An air sensor hangs in front of a rover, near the ground, with its electronics above deck level. This part joins the two and carries their cable. Heights count from the lower bracket's screw, which is 290 mm above the ground.

- Two brackets, each 20 mm high, centred at 0 and 180. Each has a round hole of 25.5 mm and an M4 screw across it.
- The sensor tip reaches 30 mm below the part's lower end and should read about 150 mm above the ground.
- The electronics head must sit above the deck, which is at 235.
- Tip and head each have a plug 22.4 mm in diameter and 20 long. An M3 screw enters it from one side, 10 mm from the end.
- A 3 mm cable runs between them.
- Load: stones knock the lower end with about 50 N.
- One a year.

Round bracket holes, round plugs and a cable inside all ask for a plain tube. Aluminium 6063-T6, 25 mm across with a 1.2 mm wall, slides into the brackets and leaves a 22.6 mm bore, 0.2 mm over the plugs.

It is sawn to 367 mm. The lower end, at −112, puts the sensor tip 148 mm above the ground. The upper end, at 255, lifts the head 20 mm clear of the deck.

Two 4.5 mm holes pass through both walls for the bracket screws, 180 mm apart. The plug screws need one wall only, so there a 3.4 mm hole is drilled from one side, 10 mm from each end.

The lower end hangs 102 mm below its bracket. A 50 N knock gives 5.1 N m there, or 10 MPa on a section modulus of 510 mm³. The thin wall is ample.

The part in CadQuery (millimetres):

```python
"""Probe tube. Here z counts from the ground, so the lower bracket's screw is at 290."""

import cadquery as cq

RAIL = 20
BELLY_Z, TOP_Z = 280, 480
LOW_Z, HIGH_Z = BELLY_Z + RAIL / 2, TOP_Z - RAIL / 2
POLE = 25
POLE_WALL = 1.2
PROBE_FROM = 178
PROBE_TO = 545
PROBE_SCREW = 10
CLEAR = {2.5: 2.9, 3: 3.4, 4: 4.5, 5: 5.5, 6: 6.6, 8: 9}

tube = (
    cq.Workplane("XY", origin=(0, 0, PROBE_FROM))
    .circle(POLE / 2)
    .circle(POLE / 2 - POLE_WALL)
    .extrude(PROBE_TO - PROBE_FROM)
)

# Bracket screws pass through both walls
bracket_holes = (
    cq.Workplane("XZ")
    .pushPoints([(0, z) for z in (LOW_Z, HIGH_Z)])
    .circle(CLEAR[4] / 2)
    .extrude(POLE, both=True)
)

# End screws pass through the +Y wall only
end_holes = (
    cq.Workplane("XZ")
    .pushPoints([(0, z) for z in (PROBE_FROM + PROBE_SCREW, PROBE_TO - PROBE_SCREW)])
    .circle(CLEAR[3] / 2)
    .extrude(-POLE)
)

result = tube.cut(bracket_holes).cut(end_holes)
```
